- Outer cover for the right side of a vending robot's base. It stands under the deck's edge and closes the battery bay between the wheels.
- Datum: x from the robot's middle, y from its centreline, z from the ground.
- Deck plate: edge at y = 301, underside at z = 373. Corner pieces begin at x = ±528.5.
- Battery bay: end walls at x = ±176 at z = 115, widening to ±196 at z = 372. They reach out to y = 262, and to 297 close under the deck.
- Mounting blocks, screwed to the deck and to the bay's floor, are glued to the cover's inside at y = 299.
- The bay's floor ends at y = 298. Foam seals on the bay's walls, under its floor and under the deck press on the cover's inside.
- Tyres: tops at z = 300; the front one rises to about 321 when its axle rocks. The rear one starts at x = 210; the steered front one reaches x = −236.
- Nothing beyond y = 305 or below z = 80.
- Rain, sun, spray and knocks from feet.
- 20 a year, with little money for tools.

Vacuum forming suits this cover: 20 a year need only one simple form, and ABS takes knocks and paint.

The shape is a T. A band 1,055 mm long follows the deck's edge and passes over both tyres. An apron drops from it between the wheels, 400 mm wide at the band and about 360 at the foot, 90 mm above the ground. Its edges lean 4.5° with the bay's walls.

The sides turn inwards to a depth of 60 mm, so they lap 20 mm over those walls and spray has no straight way in past them. The foam seals close the gaps that are left there, at the floor and under the deck. At axle height the apron stays about 25 mm clear of the rear tyre.

Radii of 50 mm at the apron's edges and at least 27 mm where it meets the band let the hot sheet stretch without thin corners there. The band's lower edge curves back as a quarter ellipse, 50 mm deep and 12 mm high. Alone, that would be only 12²/50 = 2.9 mm round at the face and sharp inside the 3 mm wall, where the sheet can thin. So a round of 6 mm outside and 3 mm inside leads from the face into it. Above z = 360 the inside stays flat for the blocks. The deepest part of the walls has 3° of draft for release. The wall is 3 mm, which puts the inside at y = 299 for the blocks.

The model, in CadQuery:

```python
"""Right skirt, drawn with its face at y = 0 and its depth along +y.

On the robot it is turned by 180 degrees about z, and its face stands at y = 302.
"""

import math
import cadquery as cq

HALF_L = 568
DECK_TOP = 376
DECK_T = 3
DECK_EDGE = 347
CORNER = 40
DECK_UNDER = DECK_TOP - DECK_T
FLOOR_CLEAR = 90
WALL, TRIM = 3, 0.3  # formed covers, and the gap at their trimmed edges
SKIRT = dict(half=200, lean=4.5, radius=50, depth=60, reach=HALF_L - CORNER - TRIM)
FLARE, EDGE_ROUND = 28, 12
FACE_R = 6  # the tightest round outside where the sheet leaves the face; it leaves 3 inside the wall


def edge_angle(depth, deep, wide, wall):
    """The angle at which a quarter-ellipse edge, deep by wide, reaches that depth behind the face; with wall, the same for its inner face."""
    low, high = 0, math.pi / 2
    for _ in range(40):
        a = (low + high) / 2
        slant = math.hypot(wide * math.cos(a), deep * math.sin(a))
        low, high = (a, high) if deep * (1 - math.cos(a)) + wall * wide * math.cos(a) / slant < depth else (low, a)
    return a


def drawn_in(depth, deep, wide, wall):
    """How far such an edge lies inside the outline at that depth. Where the ellipse is tighter than FACE_R at the face, a round of that radius leads into it."""
    a, touch = edge_angle(depth, deep, wide, wall), edge_angle(FACE_R, deep, wide, FACE_R)
    in_round = a < touch
    a, offset = (touch, FACE_R) if in_round else (a, wall)  # in the round, the inset is first that of its centre
    inset = wide * (1 - math.sin(a)) + offset * deep * math.sin(a) / math.hypot(wide * math.cos(a), deep * math.sin(a))
    return inset - math.sqrt((FACE_R - wall) ** 2 - (FACE_R - depth) ** 2) if in_round else inset


def tee_section(depth, side, under, half, lean, reach, over):
    """A cover seen from outside: a band along the deck's edge that flares into the apron below it."""
    edge, top, foot = DECK_EDGE + under, DECK_UNDER - TRIM + over, FLOOR_CLEAR - over
    waist, hem = (half - side - (DECK_EDGE - z) * math.tan(math.radians(lean)) for z in (edge, foot))
    points = [(-reach - over, top), (-reach - over, edge), (-waist, edge), (-hem, foot), (hem, foot), (waist, edge), (reach + over, edge), (reach + over, top)]
    outline = cq.Wire.makePolygon([cq.Vector(x, depth, z) for x, z in points], close=True)
    corners = [v for v in outline.Vertices() if abs(v.Z - edge) < 1e-6 and abs(v.X) < reach - 1e-6]
    return outline.fillet2D(FLARE + (side + under) / 2, corners)


def tee_body(half, lean, radius, depth, reach, wall=0, over=0):
    """The solid behind a cover's face (y = 0); with wall, the room inside it, which runs past the trimmed edges by over."""
    depths = [radius - (radius - wall) * math.cos(math.radians(a)) for a in (0, 6, 12, 24, 36, 48, 60, 72, 86)]
    insets = [(drawn_in(d, radius, radius, wall), drawn_in(d, radius, EDGE_ROUND, wall)) for d in depths]
    sections = [tee_section(d, *inset, half, lean, reach, over) for d, inset in zip(depths, insets)]
    draft = (depth + over - depths[-1]) * math.tan(math.radians(3))
    back = tee_section(depth + over, insets[-1][0] - draft, insets[-1][1] - draft, half, lean, reach, over)
    body = cq.Workplane(obj=cq.Solid.makeLoft(sections))
    return body.union(cq.Workplane(obj=cq.Solid.makeLoft([sections[-1], back])))


sizes = SKIRT

result = tee_body(**sizes).cut(tee_body(**sizes, wall=WALL, over=5))
```
